Please design the hollow shaft that carries the wrist's bend drive along the inside of a robot's forearm. Another shaft, 22 mm across, turns inside it.

Take the rear bearing's rear face as zero and count forwards. The two ball bearings are 35 × 62 × 14 mm and lie at 0 to 14 and 507 to 521 mm. A driving wheel with a 35 mm bore lies from −19 to 0 and must be held endways. A driven gear with a 35.04 mm bore starts at 521 mm, but from 559 mm its bore belongs to another bearing. Both have keyways for 6 mm keys.

At the rear end, a 20 × 26 × 4 mm lip seal must close the gap to the inner shaft, which is 20 mm across there. Another wheel turns 25 mm behind zero. The forearm's bore narrows to 52 mm.

Peak torque is 90 N·m at 185 rpm. We build 1,500 a year.

The shaft runs from −24 to 559 mm, 583 mm in all. I start from bright drawn hollow 42CrMo4, 40 mm over 24 mm. The long middle keeps its drawn surface, and only the ends are turned and the journals ground. The 24 mm bore leaves 1 mm round the inner shaft.

The middle's two shoulders, at 14 and 507 mm, locate the bearings. Their seats are 35.01 mm. The wheel's seat is 34.96 mm, so the rear bearing slides over it without force. A circlip groove behind the wheel holds it endways, and a 26 mm counterbore 4.5 mm deep takes the seal.

At 90 N·m the middle sees 8 MPa in shear and winds up by about 0.15°. The thin places are the keyways, 3.5 mm deep, which leave 2 mm of wall. I accept that because the plain 35 mm section carries only 14 MPa.

The model, in FreeCAD:

```python
"""Shaft 5, forwards along z from its rear end, which lies 24 mm behind the rear bearing's rear face."""

import FreeCAD as App
import Part
from FreeCAD import Vector

LEAD_IN = 0.5
SLIP = 0.04
K6 = 0.01
KEYWAY = {6: (6, 3.5)}  # DIN 6885: key height, depth in the shaft
CIRCLIPS = {35: (1.5, 33, 1.6)}  # DIN 471: thickness, groove, its width

# a turned piece: steps of (d, length) from z = 0; grooves (d, z, width)
outside = [(35 - SLIP, 24), (35 + K6, 14), (40, 493), (35 + K6, 52)]
inside = [(26, 4.5), (24, 578.5)]
grooves = [(CIRCLIPS[35][1], 3.4, CIRCLIPS[35][2])]

# DIN 6885 A: width, length, on a seat of that diameter, its middle at z
keys = [(6, 18, 35, 14.5), (6, 32, 35, 565)]


def rect(u0, u1, v0, v1):
    return [(u0, v0), (u1, v0), (u1, v1), (u0, v1)]


def turned(profile):
    """Revolves a profile of (radius, height)."""
    points = [Vector(r, 0, z) for r, z in profile]
    face = Part.Face(Part.makePolygon(points + points[:1]))
    return face.revolve(Vector(0, 0, 0), Vector(0, 0, 1), 360)


def stepped(steps, side):
    """The (radius, z) line of a stepped shaft (side 1) or bore (side -1), with a lead-in chamfer on each edge that stands out."""
    line, z = [], 0
    radii = [-1000 * side, *(d / 2 for d, _ in steps), -1000 * side]
    for before, r, after, (_, length) in zip(radii, radii[1:], radii[2:], steps):
        first, last = ((r - other) * side > LEAD_IN + 0.1 for other in (before, after))
        line += [(r - side * LEAD_IN, z), (r, z + LEAD_IN)] if first else [(r, z)]
        z += length
        line += [(r, z - LEAD_IN), (r - side * LEAD_IN, z)] if last else [(r, z)]
    return line


def shaft_keyway(width, length, seat, z):
    """The keyway of a shaft along z."""
    height, depth = KEYWAY[width]
    x = seat / 2 - depth
    r = width / 2
    low, high = z - length / 2 + r, z + length / 2 - r
    slot = Part.Wire([
        Part.LineSegment(Vector(x, r, low), Vector(x, r, high)).toShape(),
        Part.Arc(Vector(x, r, high), Vector(x, 0, high + r), Vector(x, -r, high)).toShape(),
        Part.LineSegment(Vector(x, -r, high), Vector(x, -r, low)).toShape(),
        Part.Arc(Vector(x, -r, low), Vector(x, 0, low - r), Vector(x, r, low)).toShape(),
    ])
    return Part.Face(slot).extrude(Vector(height, 0, 0))


part = turned(stepped(outside, 1) + stepped(inside, -1)[::-1])
for d, z, width in grooves:
    part = part.cut(turned(rect(d / 2, d / 2 + 3, z, z + width)))
for key in keys:
    part = part.cut(shaft_keyway(*key))

result = part
Part.show(result)
```
